- Fixed half of one of the two hinges of a generator's lid. It stands on a sheet partition and holds a link's pivot and a guide pin.
- Datum: x rearward and z up from the link's pivot, y from the partition's face toward the engine.
- Both pins have 8 mm shoulders that seat at y = 62.5, with M6 threads and nuts behind: pivot at (0, 0), guide pin at x = 142, z = 43.
- Partition: holes for two 6.3 mm screws at x = -36 and 85, z = -36. Tips of two other screws stick out 8 mm at x = -15 and 22, z = -38. Its top flange overhangs to y = 26, underside at z = -17.
- The lid's rail moves between y = 29 and 55. Shut, its lower edge rises from z = -21 at x = -72 to z = 36 at x = 152.
- Load: half of an 11 kg lid. With a person leaning on the shut lid, up to 250 N down on the guide pin.
- 20,000 a year.

The pins have to sit on the far side of the rail from the partition, so the bracket must reach past underneath it. I fold 3 mm galvanised steel to a step: a flange on the partition, a shelf, and an upright whose face is at y = 62.5. Blanking and folding in a press gives all of it from one piece.

The shelf's top is at z = -21. That leaves 4 mm under the partition's flange. The shelf begins at x = -50, where the rail's edge is already more than 5 mm above it; farther forward the gap would shrink to less than 1 mm.

Only a narrow arm of the upright rises to the guide pin. Two 9 mm holes in the flange let the other screws' tips through, otherwise the flange wouldn't lie flat.

The 250 N acts about 54 mm off the partition and 24 mm behind the flange's rear end, so it bends and twists the shelf. I keep the shelf 168 mm wide for that reason. Its strength under a leaning person is still to be tested.

The part in OpenSCAD (millimetres):

```openscad
// Intake hinge bracket, in the generator's coordinates: the brief's datum
// is at x = 154, y = -370, z = 714, and the axes point the same way.

$fn = 96;

RIB_Y = -356;
RIB_W = 30;
LINK_FOOT = [154, 714];
GUIDE_PIN = [296, 757];
RAIL_W = 26;
LINK_T = 3;
LINK_GAP = 4;
HINGE_T = 3;
HINGE_PLAY = 0.5;
HINGE_SCREW_X = [118, 239];
HINGE_STEP_Z = 693;
FRAME_T = 2;
PARTITION_Y = -372;  // its face away from the engine
ENGINE_SIDE = PARTITION_Y + FRAME_T;
CLEAR = 7;
FLANGE_SCREW = 15;
BULK_TABS = [[139, 676], [176, 676]];
eps = 1;

function unit(v) = v / norm(v);

// The points of an arc of radius r in the corner p between a and b.
function corner_arc(a, p, b, r) =
    let (back = unit(a - p), on = unit(b - p),
         half = acos(back * on) / 2,
         middle = p + unit(back + on) * r / sin(half),
         start = p + back * r / tan(half) - middle,
         turn = (180 - 2 * half) * sign(cross(on, back)),
         steps = ceil($fn * abs(turn) / 360))
    [for (i = [0 : steps])
        let (t = turn * i / steps)
        middle + [start.x * cos(t) - start.y * sin(t), start.x * sin(t) + start.y * cos(t)]];

// A polygon of [u, v, radius] corners.
module outline(corners) {
    n = len(corners);
    flat = [for (c = corners) [c[0], c[1]]];
    polygon([for (k = [0 : n - 1])
        each corners[k][2] == 0
            ? [flat[k]]
            : corner_arc(flat[(k + n - 1) % n], flat[k], flat[(k + 1) % n], corners[k][2])]);
}

module discs(diameter, places) {
    for (p = places) translate(p) circle(d = diameter);
}

wall_y = ENGINE_SIDE;
upright_y = RIB_Y + RIB_W / 2 + RAIL_W + LINK_GAP + LINK_T + HINGE_PLAY;
step = HINGE_STEP_Z;

// The bent sheet, in y and z; the inside radius of a bend is one thickness.
section = [
    [upright_y, 770, 0],
    [upright_y, step, HINGE_T],
    [wall_y, step, 2 * HINGE_T],
    [wall_y, step - 26 - eps, 0],
    [wall_y + HINGE_T, step - 26 - eps, 0],
    [wall_y + HINGE_T, step - HINGE_T, HINGE_T],
    [upright_y + HINGE_T, step - HINGE_T, 2 * HINGE_T],
    [upright_y + HINGE_T, 770, 0]
];

// The outline seen along y, in x and z.
profile = [
    [104, step - 26, 3],
    [272, step - 26, 3],
    [272, 716, 10],
    [GUIDE_PIN.x + 9, GUIDE_PIN.y - 7, 6],
    [GUIDE_PIN.x + 9, GUIDE_PIN.y + 9, 8],
    [GUIDE_PIN.x - 10, GUIDE_PIN.y + 9, 8],
    [236, 729, 10],
    [104, 729, 3]
];

intersection() {
    translate([100, 0, 0])
        rotate([90, 0, 90])
            linear_extrude(210)
                outline(section);

    translate([0, upright_y + HINGE_T + eps, 0])
        rotate([90, 0, 0])
            linear_extrude(upright_y + HINGE_T - wall_y + 2 * eps)
                difference() {
                    outline(profile);
                    discs(6.2, [LINK_FOOT, GUIDE_PIN]);
                    discs(CLEAR, [for (x = HINGE_SCREW_X) [x, step - FLANGE_SCREW]]);
                    discs(9, BULK_TABS);  // room for the tips of the two other screws
                }
}
```
